Inside a small robot's left shoulder, a servo has to be held by its outer face between the torso's front, rear and top plates. Take the servo's shaft axis in that face as datum, x outward, y rearward, z up. The face has a 12 mm collar, 1.3 mm high, round the shaft, and screw points at y = ±8, z = -28.5; a 21.8 mm horn turns from x = 1.4 outward. The front and rear plates' inner faces lie at y = -14.5 and 22.5, with 2.2 mm holes at x = -2.3, z = -28.6 and 9.1. The top plate's underside is at z = 14.4, with a hole at x = -6, y = 4; above it, covers fill the space inward of x = -0.3. A handstand puts 10.5 N on this support, and the servo can stall at 0.73 N m. Yearly need: 20,000.

Only 1.4 mm lies between the servo's face and the turning horn, so the support there must be thin: 1.2 mm aluminium 5052 leaves 0.2 mm. Stamping makes it as a channel, its web flat on the servo and a 6.3 mm flange against each torso plate.

A 12.2 mm hole fits over the collar and takes the side load. If this piece bears the whole stall torque, the two screws, 29.6 mm from the shaft, share 0.73 / 0.0296 = 25 N.

The plates' screws enter from outside, so the threads are in this piece. In the flanges they are plain M2 holes, three threads long, because a drawn collar would run into the bend. The 8 mm wide top tab has room for a collar and gets 2 mm of thread. The tab is cut from inside a loop of the web, which stays standing to 27 mm above the shaft.

The model, in CadQuery:

```python
"""Left outer mount, in the torso's axes: the origin lies midway between the hip axes, and the brief's datum at (50.5, -4, 68), with x, y and z the same way.

shoulder_mount also draws the inner mount, on the servo's other face, whose lip lies over the battery pack."""

import cadquery as cq

T = 1.2  # all sheet
BEND_R = 1.2  # inside every bend
BEND = T + BEND_R  # from a flange's outer face to where the flat begins
M2 = 2.0
CLEAR = 2.2
COLLAR_H = 0.8  # drawn round a tapped hole, so that the thread is one diameter long
FACE = 18.5  # lid's and bottom's faces
SPAN = 23.5  # horns' and lugs' faces
SCREW_Y = 8
FAR_X = 28.5
BOSS_D = 12
EAR = 20.5  # from the axis to the back of a U bracket
SHOULDER_X = 76
SHOULDER_Y = -4
SHOULDER_Z = 68
SHOULDER_SERVO_X = SHOULDER_X - EAR - SPAN
TORSO_TOP = 82.4
ARMPIT = 35.7
MOUNT_SCREW_X, MOUNT_SCREW_Z, TOP_SCREW_X = 48.2, (39.4, 77.1), 44.5
LOOP_TOP = 95

FAR_SCREWS = [(FAR_X, -SCREW_Y), (FAR_X, SCREW_Y)]


def loop_outline(back, foot, shoulder, crown, shoulder_r, crown_r):
    """A plate in the web's plane through corners (y, z) on the right and their mirror image, with its upper corners rounded."""
    half = [foot, shoulder, crown]
    return (
        cq.Workplane("YZ", origin=(back - T, 0, 0))
        .polyline(half + [(-y, z) for y, z in half[::-1]])
        .close()
        .extrude(T)
        .edges(">Y or <Y").edges("|X").edges(">Z")
        .fillet(shoulder_r)
        .edges("|X and >Z")
        .fillet(crown_r)
    )


def shoulder_mount():
    """A channel between the torso plates, in the torso's axes; flanges and top tab fold toward the servo."""
    back, low, top = SHOULDER_SERVO_X + FACE + T, ARMPIT, TORSO_TOP - BEND
    tip, tab_tip, flat = MOUNT_SCREW_X - 2.8, TOP_SCREW_X - 3, FACE - BEND

    channel = (
        cq.Workplane("XY", origin=(0, 0, low))
        .moveTo(tip, -FACE)
        .lineTo(back - BEND, -FACE)
        .tangentArcPoint((BEND, BEND))
        .lineTo(back, flat)
        .tangentArcPoint((-BEND, BEND))
        .lineTo(tip, FACE)
        .lineTo(tip, FACE - T)
        .lineTo(back - BEND, FACE - T)
        .tangentArcPoint((BEND_R, -BEND_R))
        .lineTo(back - T, -flat)
        .tangentArcPoint((-BEND_R, -BEND_R))
        .lineTo(tip, T - FACE)
        .close()
        .extrude(top - low)
        .edges("|Y and <X")
        .fillet(1.5)
    )

    # the loop that the tab is cut from
    loop = loop_outline(back, (flat - 0.1, top), (flat - 0.1, top + 5), (8, LOOP_TOP), 3, 3).cut(
        loop_outline(back, (flat - 3, top), (flat - 3, top + 4.2), (6.6, LOOP_TOP - 2.7), 2, 1.5)
    )

    tab = (
        cq.Workplane("XZ")
        .moveTo(back, top - 1)
        .lineTo(back, top)
        .tangentArcPoint((-BEND, BEND))
        .lineTo(tab_tip, TORSO_TOP)
        .lineTo(tab_tip, TORSO_TOP - T)
        .lineTo(back - BEND, TORSO_TOP - T)
        .tangentArcPoint((BEND_R, -BEND_R))
        .lineTo(back - T, top - 1)
        .close()
        .extrude(4, both=True)
        .edges("|Z and <X")
        .fillet(1.5)
    )

    web = cq.Workplane("YZ", origin=(back - T, 0, 0))
    boss_hole = web.center(SHOULDER_Y, SHOULDER_Z).circle(BOSS_D / 2 + 0.1).extrude(T)
    far_holes = (
        web.pushPoints([(SHOULDER_Y + y, SHOULDER_Z - x) for x, y in FAR_SCREWS])
        .circle(CLEAR / 2)
        .extrude(T)
    )
    # too near the bend for collars: three threads, which strip at 590 N and carry 20
    mount_holes = (
        cq.Workplane("XZ")
        .pushPoints([(MOUNT_SCREW_X, z) for z in MOUNT_SCREW_Z])
        .circle(M2 / 2)
        .extrude(FACE, both=True)
    )

    top_screw = cq.Workplane("XY", origin=(TOP_SCREW_X, 0, TORSO_TOP - T - COLLAR_H))
    collar = top_screw.circle((M2 + T) / 2).extrude(COLLAR_H)
    top_hole = top_screw.circle(M2 / 2).extrude(COLLAR_H + T)

    return (
        channel.union(loop)
        .union(tab)
        .cut(boss_hole)
        .cut(far_holes)
        .cut(mount_holes)
        .union(collar)
        .cut(top_hole)
    )


result = shoulder_mount()
```
